Job: take the drive off a tiny toy motor and pass it to the first gear.

Datum: the motor's front face, outward positive.
- Shaft: plain steel, 0.8 mm, ending at 4.0 mm. No flat, no knurl.
- Leave the first 0.8 mm to the motor's nose and mount.
- Mating gear: 24 teeth, module 0.3, 20° pressure angle, profile shift -0.4, tip radius 3.78 mm, at 4.95 mm centres. Its teeth lie between 1.1 and 2.3 mm and float 0.1 mm each way.
- Reduction in this mesh: 2.67 to 1, with about 0.1 mm of backlash.
- Speed up to 16,000 rpm, both ways. Torque up to 0.4 mN m in the current pulses of a jammed wheel.
- Light grease. Assembly should need no depth gauge.
- 200,000 a year.

24 teeth at 2.67 to 1 call for 9 here. So few teeth get thin at the root, so I shift the profile outward by 0.3 module, which also suits the mate's negative shift. The tip circle is 3.48 mm and the root circle 1.98.

With a plain shaft, all the torque goes through a press fit. The bore is 0.75 mm, held to 0.035 each way, and nylon PA6 bears the stretch. At the loose limit 0.015 mm of tightness remains. With a relaxed modulus of 500 MPa that presses at about 5 MPa, and 5 x 0.2 x π x 0.8 x 2.9 x 0.4 gives about 3 mN m against 0.4.

The teeth run from 0.8 to 3.0 mm and cover the mate with its float. A plain 1.9 mm nose carries the bore on to 4.0 mm for more grip. It ends flush with the shaft, so a flat anvil sets the depth. A countersink on the motor side starts the shaft.

The part in CadQuery (millimetres):

```python
"""Motor pinion. Pressed on by a flat anvil, which stops on the shaft's end, flush with the pinion's nose.

z = 0 is the pinion's end toward the motor, 0.8 mm out from the motor's front face; +z points outward.
"""

import math
import cadquery as cq

LEAD_IN = 0.2
MODULE = 0.3
PINION_TEETH = 9
PRESSURE = 20
PINION_FORM = (PINION_TEETH, 0.3, 1.0, 1.5, 0.01)  # teeth; shift, addendum and dedendum in modules; thinning for backlash
MOTOR_PINION_FACE = 2.2
THRUST_D = 1.9
MOTOR_SHAFT = 0.8
MOTOR_SHAFT_L = 4
MOTOR_LIP = 0.8
PINION_BORE = MOTOR_SHAFT - 0.05


def gear_outline(teeth, shift, addendum, dedendum, thinning):
    """Involute teeth, the first on +x."""
    pitch = MODULE * teeth / 2
    base, root, tip = pitch * math.cos(math.radians(PRESSURE)), pitch + MODULE * (shift - dedendum), pitch + MODULE * (shift + addendum)
    involute = lambda r: math.tan(math.acos(base / r)) - math.acos(base / r)
    thickness = MODULE * (math.pi / 2 + 2 * shift * math.tan(math.radians(PRESSURE))) - thinning
    half = lambda r: thickness / 2 / pitch + involute(pitch) - involute(max(r, base))
    point = lambda r, a: (r * math.cos(a), r * math.sin(a))
    start = max(base, root)
    radii = [start + (tip - start) * f for f in (0, 0.1, 0.3, 0.6, 1)]
    outline = cq.Workplane("XY").moveTo(*point(root, -half(root)))
    for k in range(teeth):
        mid, following = (2 * math.pi * j / teeth for j in (k, k + 1))
        if root < base:
            outline = outline.lineTo(*point(base, mid - half(base)))
        outline = (
            outline.spline([point(r, mid - half(r)) for r in radii[1:]], includeCurrent=True)
            .threePointArc(point(tip, mid), point(tip, mid + half(tip)))
            .spline([point(r, mid + half(r)) for r in radii[-2::-1]], includeCurrent=True)
        )
        if root < base:
            outline = outline.lineTo(*point(root, mid + half(root)))
        outline = outline.threePointArc(point(root, (mid + following) / 2), point(root, following - half(root)))
    return outline.close()


pinion = (
    gear_outline(*PINION_FORM)
    .extrude(MOTOR_PINION_FACE)
    .faces(">Z")
    .workplane()
    .circle(THRUST_D / 2)
    .extrude(MOTOR_SHAFT_L - MOTOR_LIP - MOTOR_PINION_FACE)
    .faces("<Z")
    .workplane()
    .cskHole(PINION_BORE, PINION_BORE + 2 * LEAD_IN, 82)
)

result = pinion
```
